In a two-finger claw, this lever carries one finger and drives the other. Measured from its pivot, x away from the other finger and y up: it is screwed to a servo horn 19 mm across, with four M2 threads on a 14 mm circle and a 6.9 mm collar, and holds its finger by M3 screws at (5, -21.5) and (13, -21.5). It meshes with a module 2, 20° sector whose pivot is at x -30, with a tooth space on the line between the pivots when the fingers hang straight down; from there it closes by 14° and opens by 41°, dry, with 0.98 N m at stall, half of which goes to the other finger, and 200 are needed a year.

The teeth run dry, and lightly loaded acetal gears need no grease. At 200 a year a gear tool isn't worth it, so the outline is laser cut from 5 mm plate, teeth and all. The eye and screw holes are then drilled in a jig.

Half the stall torque at a 15 mm pitch radius is 0.49 / 0.015 = 33 N on a tooth. Bending is about 33 / (5 x 2 x 0.29) = 11 MPa, where acetal bears some 60.

Teeth stand 24° apart, so the travel of 55° needs only four: one on the line of centres, two above it for opening and one below for closing. Each is 0.15 mm thin, which gives the pair 0.3 mm of backlash for the laser's tolerance. The roots have 0.6 mm fillets.

The rest is a tapered lever down to the finger's two screws, and a 7 mm eye that centres on the horn's collar.

The part in CadQuery (millimetres):

```python
"""Driven sector."""

from math import acos, cos, degrees, hypot, pi, radians, sin, tan
import cadquery as cq

M2_CLEAR = 2.4
M3_CLEAR = 3.4
BOLT_CIRCLE = 14  # four M2, in the servo's horn
HORN_EYE = 7
MODULE = 2
TEETH = 15
SECTOR_T = 5
SECTOR_HUB = 23
BACKLASH = 0.3
FINGER_IN = 1
FINGER_OUT = 17
FINGER_TOP = -17
FINGER_ROOT = -26
FINGER_SCREWS = [(x, (FINGER_TOP + FINGER_ROOT) / 2) for x in (5, 13)]


def polar(radius, angle):
    return radius * cos(radians(angle)), radius * sin(radians(angle))


def bolts(x=0, y=0):
    return [(x + dx, y + dy) for dx, dy in (polar(BOLT_CIRCLE / 2, a) for a in (0, 90, 180, 270))]


def sector_body(first, count):
    """A finger's lever, pointing to -y, with involute teeth (20 deg) on its -x side; first: the first tooth's angle from the line of centres, in pitches."""
    pitch_r = MODULE * TEETH / 2
    base, root, tip = pitch_r * cos(radians(20)), pitch_r - 1.25 * MODULE, pitch_r + MODULE
    involute = lambda r: degrees(tan(acos(base / r)) - acos(base / r))
    half = lambda r: degrees((pi * MODULE - BACKLASH) / 4 / pitch_r) + involute(pitch_r) - involute(r)
    tooth = (
        cq.Workplane("XY")
        .moveTo(*polar(root - 1, -half(base) - 1))
        .lineTo(*polar(base, -half(base)))
        .threePointArc(polar(pitch_r, -half(pitch_r)), polar(tip, -half(tip)))
        .lineTo(*polar(tip, half(tip)))
        .threePointArc(polar(pitch_r, half(pitch_r)), polar(base, half(base)))
        .lineTo(*polar(root - 1, half(base) + 1))
        .close()
        .extrude(SECTOR_T)
    )
    sector = (
        cq.Workplane("XY")
        .polyline([(FINGER_IN, FINGER_ROOT), (FINGER_OUT, FINGER_ROOT), (FINGER_OUT, FINGER_TOP), (SECTOR_HUB / 2, 0), (-4, 0), (-4, -root), (FINGER_IN, FINGER_TOP - 2)])
        .close()
        .extrude(SECTOR_T)
        .edges("|Z and <Y")
        .fillet(2)
        .union(cq.Workplane("XY").circle(root).extrude(SECTOR_T))
    )
    for i in range(count):
        sector = sector.union(tooth.rotate((0, 0, 0), (0, 0, 1), 180 + (first + i) * 360 / TEETH))
    return (
        sector.edges("|Z")
        .filter(lambda e: abs(hypot(e.Center().x, e.Center().y) - root) < 0.01 and e.Center().x < -root / 3)
        .fillet(0.3 * MODULE)
        .cut(cq.Workplane("XY").pushPoints(FINGER_SCREWS).circle(M3_CLEAR / 2).extrude(SECTOR_T))
    )


sector = (
    sector_body(-2, 4)
    .cut(cq.Workplane("XY").circle(HORN_EYE / 2).extrude(SECTOR_T))
    .cut(cq.Workplane("XY").pushPoints(bolts()).circle(M2_CLEAR / 2).extrude(SECTOR_T))
)

result = sector
```
